A robot's gripper needs a soft face for each of its two jaws, 3,000 a year in all. It picks sprues and runners from 3 mm thick, at up to 120 °C, and sometimes mouldings from 12 mm.

The pad sits on a metal plate 20 mm wide, 26.5 mm long and 3.5 mm thick. Taking the middle of the plate's front as datum, it has four 2.5 mm holes at ±5.25 mm across and ±6.75 mm along, chamfered 0.4 mm on the front. The back of the plate is open.

With the jaws open the two plates are upright and 43.4 mm apart, and 28 mm must stay clear between the pads. With the jaws closed each plate leans 20 degrees, and the plates' lower edges are 9.2 mm apart. Grip is up to 41 N, near that edge. An operator must be able to change the pad at the machine without tools.

At 120 °C silicone is the safe rubber, good to about 200 °C. It also stretches enough to make the fastening part of the pad. Four studs slip through the plate, and 3.3 mm bulbs catch behind it. Their necks are 0.25 mm shorter than the plate is thick, which holds the pad tight. Each stud runs on 14 mm behind the plate once it is home. The fingers need that length to pull it there: while the bulb still rests in the chamfer at the front of its hole, about 10 mm of the stud shows behind the plate. A stud that ran on only 5.7 mm would show about 1.8 mm, too little to be pulled without tools.

The pad is 5 mm thick, so the lower edges meet when the jaws close. A trough 0.8 mm deep runs along it to steady a sprue. It is shallow enough that about 1.4 mm remains between the middle teeth when the outer ones meet, so a 3 mm runner is nipped. A vee 2.3 mm deep across the pad takes mouldings. Seventy round teeth, 0.6 mm high, cover the face.

It is compression moulded, with the parting on the pad's back; the bulbs strip out of the mould by stretching.

The model, in CadQuery:

```python
"""Pad. The origin is the middle of the back; the teeth face -X and the studs +X."""

from math import sqrt
import cadquery as cq

JAW_T = 3.5
JAW_W = 20
JAW_L = 26.5
JAW_CORNER_R = 1
PAD_T = 5
PAD_HOLLOW = 2.3  # a vee across the pad, for mouldings 12 mm thick or more; runners and sprues are nipped at the tips
PAD_HOLLOW_L = 19
PAD_TROUGH = 0.8  # along the pad: steadies a sprue, and is shallow enough to nip one 3 mm thick
PAD_TROUGH_W = 17
TOOTH_PITCH = 2.7
TOOTH_ROWS = 10
TOOTH_COLUMNS = 7
TOOTH_R = 1.1
TOOTH_H = 0.6
STUD_PITCH_Z = 13.5
STUD_PITCH_Y = 10.5
STUD_D = 2.4  # slips through its hole, to be pulled home from behind
STUD_L = 14  # behind the plate: gives the fingers about 10 mm to pull while the bulb is still in front
STUD_TIP_D = 0.8
STUD_TIP_L = 0.8
BULB_D = 3.3  # catches behind the jaw plate
BULB_L = 1.1
BULB_PRELOAD = 0.25  # the stud's neck is this much shorter than the plate is thick
TROUGH_R = PAD_TROUGH_W**2 / (8 * PAD_TROUGH) + PAD_TROUGH / 2


def half_section(points):
    """The half section (radius, z) of a round piece, ready to revolve about Z."""
    return cq.Workplane("XZ").polyline(points).close()


def pad_thickness(y, z):
    """From the pad's back to the foot of its teeth."""
    return PAD_T - max(0, PAD_HOLLOW * (1 - 2 * abs(z) / PAD_HOLLOW_L), PAD_TROUGH - TROUGH_R + sqrt(TROUGH_R**2 - y**2))


radius, bulb, end = STUD_D / 2, JAW_T - BULB_PRELOAD, JAW_T + STUD_L
stud = half_section([(0, 0), (radius, 0), (radius, bulb), (BULB_D / 2, bulb), (BULB_D / 2, JAW_T), (radius, bulb + BULB_L),
                     (radius, end - STUD_TIP_L), (STUD_TIP_D / 2, end), (0, end)]).revolve(360, (0, 0), (0, 1)).val()
studs = (
    cq.Workplane("YZ")
    .rarray(STUD_PITCH_Y, STUD_PITCH_Z, 2, 2)
    .eachpoint(lambda place: stud.moved(place), useLocalCoordinates=True)
)

hollow = (
    cq.Workplane("XZ")
    .polyline([(-PAD_T, -PAD_HOLLOW_L / 2), (PAD_HOLLOW - PAD_T, 0), (-PAD_T, PAD_HOLLOW_L / 2)])
    .close()
    .extrude(JAW_W, both=True)
)
trough = (
    cq.Workplane("XY")
    .cylinder(JAW_L, TROUGH_R)
    .rotate((0, 0, 0), (0, 0, 1), 180)
    .translate((PAD_TROUGH - PAD_T - TROUGH_R, 0, 0))
)

grid = [
    ((column - (TOOTH_COLUMNS - 1) / 2) * TOOTH_PITCH, (row - (TOOTH_ROWS - 1) / 2) * TOOTH_PITCH)
    for column in range(TOOTH_COLUMNS)
    for row in range(TOOTH_ROWS)
]
tooth = cq.Workplane("XY").sphere(TOOTH_R).rotate((0, 0, 0), (0, 1, 0), 90).val()
teeth = (
    cq.Workplane("XY")
    .pushPoints([(TOOTH_R - TOOTH_H - pad_thickness(y, z), y, z) for y, z in grid])
    .eachpoint(lambda place: tooth.moved(place), useLocalCoordinates=True)
)

result = (
    cq.Workplane("YZ")
    .rect(JAW_W, JAW_L)
    .extrude(-PAD_T)
    .edges("|X")
    .fillet(JAW_CORNER_R)
    .cut(hollow)
    .cut(trough)
    .union(teeth)
    .union(studs)
)
```
